A robot's foot is a fork that straddles the knee. A servo's horn drives one of its two cheeks, which is the part to design.

Datum: the knee's axis, in the cheek's plane; x toward the toe.
- Horn: lies across the foot, with holes for 2.2 mm tapping screws 13 mm to each side of the axis. Its hub is 7 mm across. The screw in its centre, with a 4 mm head, is tightened from outside once the cheek is in place.
- Foot plate: sheet 4.6 to 5.4 mm thick, at right angles to the cheek, on its centre line. It has a tab from x = 15 to 19 and a nut for an M3 screw at x = 23.
- Load: the servo's stall torque, 0.16 N m about the knee, all of it through this cheek.
- The robot has six legs and sells 500 a year: 3,000 pieces. Indoor use.

Torque comes in at two points, 26 mm apart, and leaves along one line to the toe, so the cheek is a Y. It is laser-cut from 5 mm acrylic.

The two arms meet 13 mm below the axis. Their inner edges pass about 4.4 mm from it, which clears the horn's 3.5 mm hub radius and lets a driver reach the centre screw. The arms end in 4.5 mm radii round drilled 1.8 mm pilots.

The stem is 10 mm wide. A slot of 4.3 by 5.5 mm for the foot plate's tab leaves at least 2.5 mm on each side, where the fillets still widen the stem a little. Even the full 0.16 N m there gives 160 / 79 = 2 MPa. Tab and screw, 6 mm apart, together keep the foot plate from turning on the cheek.

Where the arms join the stem, 18 mm fillets outside and a 3 mm fillet in the crotch take away sharp inner corners, at which acrylic cracks.

The part in FreeCAD (millimetres):

```python
"""Foot horn cheek."""

import math
import FreeCAD as App
import Part
from FreeCAD import Vector

T, SHEET_TOL = 5, 0.4  # cast acrylic, for every plate; it comes 4.6 to 5.4 thick
PLAY = 0.3  # between cut faces, and round a bought part
SLOT = T + SHEET_TOL + 0.1  # takes the thickest sheet
SCREW_HOLE = 3.6  # clears M3, and is wide enough for the laser
PILOT_HOLE = 1.8  # drilled for a 2.2 tapping screw
HORN_HOLE = 13
ARM_R = 4.5  # round ends of the arms that carry a horn
FOOT_TOP, FOOT_TAB, FOOT_SCREW, LINK_R = 15, 4, 23, 5
FOOT_FORK_X = 13


def polar(centre, radius, angle):
    angle = math.radians(angle)
    return centre + Vector(radius * math.cos(angle), radius * math.sin(angle), 0)


def bearing(start, end):
    """Direction from start to end."""
    return math.degrees(math.atan2(end.y - start.y, end.x - start.x))


def corners(solid, *points):
    """The solid's upright edges nearest to these points."""
    upright = [e for e in solid.Edges if abs(e.BoundBox.ZLength - T) < 0.01]
    return [
        min(upright, key=lambda e: e.CenterOfMass.distanceToPoint(Vector(x, y, T / 2)))
        for x, y in points
    ]


def foot_outline():
    """Two horn arms and the foot link, between their outer tangents."""
    horn, fork = Vector(0, HORN_HOLE, 0), Vector(FOOT_FORK_X, 0, 0)
    along = bearing(horn, fork)
    spread = math.degrees(math.acos((ARM_R - LINK_R) / horn.distanceToPoint(fork)))

    # where the arm's tangents meet the link's side and the other arm
    outer, inner = math.radians(along + spread), math.radians(along - spread)
    shoulder = Vector(FOOT_FORK_X + LINK_R * (1 - math.sin(outer)) / math.cos(outer), LINK_R, 0)
    crotch = Vector(FOOT_FORK_X + LINK_R / math.cos(inner), 0, 0)

    near, back, far = (polar(horn, ARM_R, along + turn) for turn in (spread, 180, -spread))
    link_end = Vector(FOOT_SCREW, LINK_R, 0)
    half = [
        Part.LineSegment(link_end, shoulder).toShape(),
        Part.LineSegment(shoulder, near).toShape(),
        Part.Arc(near, back, far).toShape(),
        Part.LineSegment(far, crotch).toShape(),
    ]
    other_half = [e.mirror(Vector(0, 0, 0), Vector(0, 1, 0)) for e in reversed(half)]
    tip = Part.Arc(
        Vector(FOOT_SCREW, -LINK_R, 0), Vector(FOOT_SCREW + LINK_R, 0, 0), link_end
    ).toShape()
    return Part.Face(Part.Wire(half + other_half + [tip]))


def foot_holes():
    """In a foot cheek: the foot plate's tab and its screw."""
    length = FOOT_TAB + PLAY
    tab = Part.makeBox(
        length, SLOT, T, Vector(FOOT_TOP + FOOT_TAB / 2 - length / 2, -SLOT / 2, 0)
    )
    screw = Part.makeCylinder(SCREW_HOLE / 2, T, Vector(FOOT_SCREW, 0, 0))
    return [tab, screw]


cheek = foot_outline().extrude(Vector(0, 0, T))
cheek = cheek.makeFillet(18, corners(cheek, (FOOT_TOP, LINK_R), (FOOT_TOP, -LINK_R)))
cheek = cheek.makeFillet(3, corners(cheek, (FOOT_FORK_X - LINK_R, 0)))

pilots = [Part.makeCylinder(PILOT_HOLE / 2, T, Vector(0, y, 0)) for y in (-HORN_HOLE, HORN_HOLE)]
for hole in foot_holes() + pilots:
    cheek = cheek.cut(hole)

result = cheek
Part.show(result)
```
